An acrylic camera dome has to be held on the front of a pressure hull.

- The hull's front face is flat, 121 mm across, with six M3 threads through 8 mm of metal on a 112 mm circle, the first at -7° and then every 60°.
- The dome's flange lies on that face, 104 mm across and 3.5 mm thick. Above it the dome's wall is 91.8 mm across and narrows to 91, with a 1 mm fillet at its foot.
- A face seal under the flange must be pressed by the same amount each time, however hard the screws are driven.
- At depth, water presses the dome on by itself, and in the vacuum test the outside air does. The ring works at the surface and against knocks.
- The dome must not be pinched sideways, nor the view cut.
- Salt water; 60 a year.

The seal's squeeze must not depend on the screws. So the ring has a recess 3.5 mm deep, as deep as the flange is thick, and its outer land bottoms on the hull. Tightening further only presses metal on metal. For that the recess must never be shallower than the flange is thick: it is turned 3.50 to 3.55 mm deep, and the flange is faced to 3.45 to 3.50 mm. The seal then loses at most 0.1 mm of its 0.45 mm squeeze.

It is turned from 6061, recess and bore first, then the front; the six 3.4 mm holes are milled and the ring is hard anodised. The recess is 104.3 mm across. The 92.6 mm bore stays clear of the dome's wall all round, and a small chamfer at its inner edge passes the fillet. The ring then laps the flange by about 5 mm.

At 8 mm thick, 4.5 mm of metal stays over the flange. The outside matches the hull's 121 mm, which leaves 2.8 mm outside each hole and about 2 mm between hole and recess.

The model, in build123d:

```python
"""Dome ring. z runs from its front toward the hull, whose face lies at z = 8."""

import math
from typing import NamedTuple
from build123d import *

CLEAR = {2: 2.4, 3: 3.4, 4: 4.5, 5: 5.5, 6: 6.6}
DRILL_POINT = 0.3  # height of a 118 degree point over the drill's diameter
RING_D, RING_T, RING_PCD, RING_CLOCK = 121, 8, 112, 7
DOME_D = 91
DOME_RIM_D = 104
DOME_RIM_T = 3.5


class Bore(NamedTuple):
    """A drilled hole. tap: its thread, to tap_depth (through, if 0). sink: diameter of a 90 degree countersink."""
    at: tuple
    along: tuple
    d: float
    depth: float
    tap: float = 0
    tap_depth: float = 0
    sink: float = 0
    reamed: bool = False


def bored(holes):
    """The room that these holes take."""
    rooms = []
    for h in holes:
        wide = h.tap or h.d
        mouth = [(h.sink, -1), (h.sink, 0), (wide, (h.sink - wide) / 2)] if h.sink else [(wide, -1)]
        end = [(wide, h.tap_depth), (h.d, h.tap_depth), (h.d, h.depth)] if h.tap_depth else [(wide, h.depth)]
        room = Solid.revolve(half_section([(0, -1), *mouth, *end, (0, h.depth + DRILL_POINT * h.d)]), 360, Axis.Z)
        rooms.append(room.moved(Plane(h.at, z_dir=h.along).location))
    return rooms


def outline(points):
    """A face through corners (x, y) or (x, y, radius)."""
    corners = []
    for before, (x, y, *radius), after in zip([points[-1], *points], points, [*points[1:], points[0]]):
        at = Vector(x, y)
        back, on = (Vector(*before[:2]) - at).normalized(), (Vector(*after[:2]) - at).normalized()
        half = math.radians(back.get_angle(on)) / 2
        r = radius[0] if radius else 0
        corners.append((at + back * (r / math.tan(half)), at + (back + on).normalized() * (r / math.sin(half) - r), at + on * (r / math.tan(half))) if r else (at, None, at))
    edges = []
    for (start, crest, end), following in zip(corners, [*corners[1:], corners[0]]):
        if crest is not None:
            edges.append(Edge.make_three_point_arc(start, crest, end))
        if (following[0] - end).length > 1e-6:
            edges.append(Edge.make_line(end, following[0]))
    face = Face(Wire(edges))
    return face if face.normal_at().Z > 0 else -face


def half_section(points):
    """Half the section of a round piece, through (diameter, z)."""
    return Plane.XZ * outline([(d / 2, *rest) for d, *rest in points])


def polar(r, angle):
    return r * math.cos(math.radians(angle)), r * math.sin(math.radians(angle))


def turned(outside, inside=()):
    """The half section between an outer and an inner profile, both listed with z rising."""
    return half_section([*outside, *reversed(inside or [(0, outside[0][1]), (0, outside[-1][1])])])


RING_SCREWS = [polar(RING_PCD / 2, 60 * k - RING_CLOCK) for k in range(6)]
RING_BORE = DOME_D + 1.6
RING_OUTSIDE = [(RING_D - 2, 0), (RING_D, 1), (RING_D, RING_T - 0.5), (RING_D - 1, RING_T)]
RING_INSIDE = [(RING_BORE + 1.4, 0), (RING_BORE, 0.7), (RING_BORE, RING_T - DOME_RIM_T - 0.5), (RING_BORE + 1, RING_T - DOME_RIM_T), (DOME_RIM_D + 0.3, RING_T - DOME_RIM_T), (DOME_RIM_D + 0.3, RING_T - 0.5), (DOME_RIM_D + 1.3, RING_T)]
RING_HOLES = [Bore((x, y, 0), (0, 0, 1), CLEAR[3], RING_T + 1) for x, y in RING_SCREWS]

with BuildPart() as ring:
    revolve(turned(RING_OUTSIDE, RING_INSIDE), Axis.Z)
    add(bored(RING_HOLES), mode=Mode.SUBTRACT)

result = ring.part
```
